Four high-pressure joints in each pump close on the same small sealing piece: two ball valves, a filter and a heat exchanger. We need 8,000 a year. Distances run from the flat steel face to be sealed.

- That face has a hole of 1 to 1.5 mm in its middle.
- Seat: a 5.5 mm bore that starts at 0.3 mm. The piece must stay in it when the joint is opened, and keep loose parts behind it in.
- Behind, from 1.5 mm: a ball seat, a ball cage or a porous filter disc, each 4.95 mm wide, or a ledge around a 3.5 mm bore. Liquid should reach more of the filter than its centre.
- Clamping force: roughly 4 kN in the valves.
- Pressure: 1,200 bar of water, methanol, ethanol or acetonitrile.
- Joints are remade during service, with a new piece if needed.

Steel on steel would need near-perfect faces to hold 1,200 bar. I turn the cap from 316 and coat it with 5 µm of gold, which is soft enough to fill fine marks and inert to the solvents.

It is 1.5 mm thick, so it stands 0.3 mm out of its seat and takes the clamping force itself. Over a 1.5 mm hole, its outer face carries 4,000 / 22.3 = 179 MPa, well above the 120 MPa to be sealed.

The outside is 5.54 mm, a press fit of 0.04 mm that holds the cap and whatever lies behind it. The inner edge is tapered to start the pressing.

Liquid passes through a 1.2 mm hole. On the inner side this widens to 3 mm, 0.5 mm deep, which spreads the flow over the filter. The ring left around it bears on 12.2 mm² in the valves, or 328 MPa, so the bar must be cold-drawn.

CAD program (CadQuery, mm):

```python
"""Seal cap."""

import cadquery as cq

CAP_D = 5.5
CAP_T = 1.5

# (radius, z)
SEAL_CAP = [
    (0, 0),
    ((CAP_D + 0.04) / 2, 0),
    ((CAP_D + 0.04) / 2, CAP_T - 0.2),
    ((CAP_D - 0.3) / 2, CAP_T),
    (0, CAP_T),
]  # pressed into its seat, it keeps what lies behind it in

result = (
    cq.Workplane("XZ")
    .polyline(SEAL_CAP)
    .close()
    .revolve(360, (0, 0, 0), (0, 1, 0))
    .faces(">Z")
    .workplane(origin=(0, 0, CAP_T))
    .cboreHole(1.2, 3, 0.5)
)
```
